- Holds 22 L of clean water in a floor robot, vented.
- Datum: top of the deck on the centre line, at the back face of the neighbouring tank; x sideways, y rearward, z up.
- Room, half outline: (220, 1), (216, 127), (192, 200), (155, 237), (95, 245), (0, 245).
- In that room stand posts of 12 diameter at (±207, 1) and (±72, 235). A stop switch on the centre line reaches forward to y 220 at z 175, a camera 86 wide to y 221 at z 246, and the main switch to y 237 at z 85.
- It stands on 2 mm pads. A plate lies above at z 278, with foam between that takes up 3 mm of scatter either way.
- The filler neck passes a 74 mm hole at (112, 50) and ends at z 295. Its cap needs a 57 mm mouth.
- The outlet fitting needs a 16 mm hole in the floor at (0, 32).
- 1,200 a year.

Twenty-two litres in an odd-shaped space call for a one-piece hollow body that follows its neighbours. At 1,200 a year, rotational moulding in HDPE does that with a simple mould and no seams to leak.

The plan fills the room: 436 wide in front, corners of R33 to pass the front posts, and a back stepped in to y 219 between two lobes, clear of the rear posts, the camera and both switches. The body is 268 high with 1 degree of draft. That gives an estimated 21.9 L to the brim, just short of the target.

The wall is 4 mm. Water 260 deep presses with 2.6 kPa at the foot, which bends a flat side to about 0.3 x 0.0026 x (260/4)² = 3.3 MPa, low enough for HDPE under lasting load. Two shallow upright beads stiffen the front.

The neck is 68 outside. Its mouth is bored to 57 after moulding, because a rotationally moulded inner face is too rough and uneven to seal on, and a small taper leads the cap's seal in.

CAD program (FreeCAD, mm):

```python
"""Clean tank. The brief's datum lies at (0, 74, 205) here; the axes run the same way."""

import math

import FreeCAD as App
import Part
from FreeCAD import Vector

DECK_Z = 205
TOP_Z = 487
TOP_T = 4
UNDER_TOP = TOP_Z - TOP_T
PAD_T = 2
FOAM_T = 12
TANK_Z, TANK_WALL, TANK_DRAFT, NECK_Z = (DECK_Z + PAD_T, UNDER_TOP - FOAM_T * 0.7), 4, 1, 500  # the foam over the tanks takes up their scatter of 3 each way
TANK_FILLET = 3
FILLER_AT = (112, 124)
FILLER_D = 68
OUTLET_AT = (0, 106)
X, Z = Vector(1, 0, 0), Vector(0, 0, 1)


def outline(half):
    """A closed symmetric outline from its +x half."""
    return [*half, *((-p[0], *p[1:]) for p in reversed(half) if p[0])]


def shape(corners, inset=0, z=0):
    """A counter-clockwise polygon as a wire; a third number in a corner is its radius. Inset needs every corner rounded."""
    points = [Vector(c[0], c[1], z) for c in corners]
    bends = []
    for i, c in enumerate(corners):
        p = points[i]
        if len(c) < 3:
            bends.append([p])
            continue
        way_in = (p - points[i - 1]).normalize()
        way_out = (points[(i + 1) % len(points)] - p).normalize()
        side = math.copysign(1, way_in.cross(way_out).z)  # 1 at an outer corner, -1 at an inner one
        to_centre = (way_out - way_in).normalize()
        centre = p + to_centre * (c[2] / math.cos(way_in.getAngle(way_out) / 2))
        r = c[2] - side * inset
        bends.append([
            centre - Z.cross(way_in) * (side * r),
            centre - to_centre * r,
            centre - Z.cross(way_out) * (side * r),
        ])
    edges = []
    for i, bend in enumerate(bends):
        if len(bend) == 3:
            edges.append(Part.Arc(*bend).toShape())
        edges.append(Part.LineSegment(bend[-1], bends[(i + 1) % len(bends)][0]).toShape())
    return Part.Wire(edges)


def round_part(*corners):
    """A part turned about z from its half section, given as (radius, z)."""
    section = shape(corners).rotated(Vector(0, 0, 0), X, 90)
    return Part.Face(section).revolve(Vector(0, 0, 0), Z, 360)


def bead(y, depth, x=70, half=26, tip=12):
    """An upright groove that stiffens a tank's flat side."""
    return [(x - half, y, tip + 8), (x, y + depth, tip), (x + half, y, tip + 8)]


CLEAN_PLAN = [*bead(76, 5), (218, 76, 33), (213, 200, 200), (189, 272, 100), (153, 308, 30), (94, 317, 12), (86, 293, 10)]


def tank_body(plan, necks, wall, draft, inset=0):
    """A tank with draft from its foot up and rounded edges, with its necks; inset gives the room inside."""
    z0, z1 = TANK_Z[0] + inset, TANK_Z[1] - inset
    foot = inset + 0.01
    head = foot + (z1 - z0) * math.tan(math.radians(draft))
    corners = outline(plan)
    tank = Part.makeLoft([shape(corners, foot, z0), shape(corners, head, z1)], True, True)
    rims = [e for e in tank.Edges if min(abs(e.CenterOfMass.z - z0), abs(e.CenterOfMass.z - z1)) < 0.01]
    tank = tank.makeFillet(wall + TANK_FILLET - inset, rims)
    for x, y, d in necks:
        r, root = d / 2 - inset, 1 + inset
        neck = round_part((0, z1 - 1), (r + root + 0.1, z1 - 1), (r + root + 0.1, z1), (r, z1, root), (r - 0.02 * (NECK_Z - inset - z1), NECK_Z - inset), (0, NECK_Z - inset))
        tank = tank.fuse(neck.translated(Vector(x, y, 0))).removeSplitter()
    return tank


CLEAN_NECKS = [(*FILLER_AT, FILLER_D)]
CLEAN_PORTS = [(*OUTLET_AT, 16)]


def mouth(neck):
    return neck - 2 * TANK_WALL - 3


def mouth_depth(neck, wall):
    """A neck that is moulded narrower than its mouth is bored right through; a wider one, as here, only through its closed end."""
    return NECK_Z - TANK_Z[1] + wall if neck - 2 * wall < mouth(neck) else wall + 1


plan = CLEAN_PLAN
necks = CLEAN_NECKS
ports = CLEAN_PORTS
wall = TANK_WALL
draft = TANK_DRAFT

vessel = tank_body(plan, necks, wall, draft)
vessel = vessel.cut(tank_body(plan, necks, wall, draft, wall))
for x, y, d in necks:
    depth = mouth_depth(d, wall)
    vessel = vessel.cut(Part.makeCylinder(mouth(d) / 2, depth, Vector(x, y, NECK_Z - depth)))
    vessel = vessel.cut(Part.makeCone(mouth(d) / 2, mouth(d) / 2 + 1, 1, Vector(x, y, NECK_Z - 1)))  # leads the O-ring in
for x, y, d in ports:
    vessel = vessel.cut(Part.makeCylinder(d / 2, 12, Vector(x, y, DECK_Z)))

result = vessel.removeSplitter()
Part.show(result)
```
